To lower a lift table, a ball must be pushed off its seat inside the valve block. This pin does it from outside.

Distances run outward from the seat's edge:

- Ball: 8 mm; it shows 0.5 mm into the hole behind the seat.
- Hole: 4 mm in diameter to 3 mm, then 7.8 mm, then reamed to 8 mm from 12 mm to the block's face at 34 mm. The mouth is flared for seals.
- Return drilling to the tank: 4.5 mm in diameter, entering from the side at 12.8 mm. Oil leaves past the pin, at 20 cm³/s.
- The outer end must stand at 40 mm at rest, where a zinc-plated mild steel toe pushes it in by up to 3 mm.
- Pushing force: 390 N. A 69 N spring behind the ball must bring the pin back, so seal drag has to be low.
- No oil may leak out. Tank oil is unpressurised.

2,000 a year.

The pin is 39 mm long, which leaves about 0.5 mm of free play before it touches the ball, so the ball can seat fully.

The nose is 2.5 mm thick. In the 4 mm hole that leaves 7.7 mm² for the oil, which passes at 2.6 m/s, and the nose carries 390 / 4.9 = 80 MPa. Behind it a 5 mm neck, 10 mm long, keeps the way to the tank drilling open. The neck starts 4 mm before the narrow hole, more than the 3 mm travel.

The 7.95 mm body slides in the reamed bore. Two grooves of 5.4 mm diameter hold O-rings of 1.5 mm cord, squeezed by only 13% to keep drag low. The inner groove is at 20 mm; pushed in, its ring stops at 17 mm and never crosses the drilling's edge at 15 mm.

I turn the pin from C45, harden it to 48 HRC for the toe and the ball, then grind and hard chrome the body against wear and rust. The O-rings travel with the pin and rub on the reamed hole, so it is the hole that must be smooth for them.

The part in build123d (millimetres):

```python
"""Strike pin. z runs outward from the nose's tip, which at rest is 1 mm out from the seat's edge."""

from build123d import *

SLIDE_PLAY = 0.05
EDGE = 0.5
MOUTH, MOUTH_L = 1.4, 2  # 20 degree lead-in for a seal: on the diameter, length
STRIKE = [(2.5, 6), (5, 16), (8, 39)]  # nose, neck and body: diameter, end
STRIKE_GROOVES = [(5.4, 19, 2), (5.4, 25, 2)]
FLIP, STANDING = Rot(180, 0, 0), (Align.CENTER, Align.CENTER, Align.MIN)


def turned(steps, bores=(), grooves=(), start=0, edge=EDGE, mouths=False):
    """Steps and bores are (diameter, end) along z; grooves are (diameter, start, width) on the outside."""
    def stairs(rows):
        starts = [start] + [end for _, end in rows]
        return [(d / 2, z) for (d, end), begin in zip(rows, starts) for z in (begin, end)]
    with BuildPart() as piece:
        with BuildSketch(Plane.XZ) as section:
            outer = stairs(steps)
            Polygon(*outer, *reversed(stairs(bores or [(0, steps[-1][1])])), align=None)
            chamfer([section.vertices().sort_by_distance(end)[0] for end in (outer[0], outer[-1])], edge)
            for d, z, width in grooves:
                with Locations((d / 2, z)):
                    Rectangle(d, width, align=Align.MIN, mode=Mode.SUBTRACT)
        revolve(axis=Axis.Z)
        if mouths:
            bore, length = bores[-1]
            with Locations(Pos(), Pos(0, 0, length) * FLIP):
                Cone((bore + MOUTH) / 2, bore / 2, MOUTH_L, align=STANDING, mode=Mode.SUBTRACT)
    return piece.part


nose, neck, (d, length) = STRIKE

result = turned([nose, neck, (d - SLIDE_PLAY, length)], grooves=STRIKE_GROOVES)
```
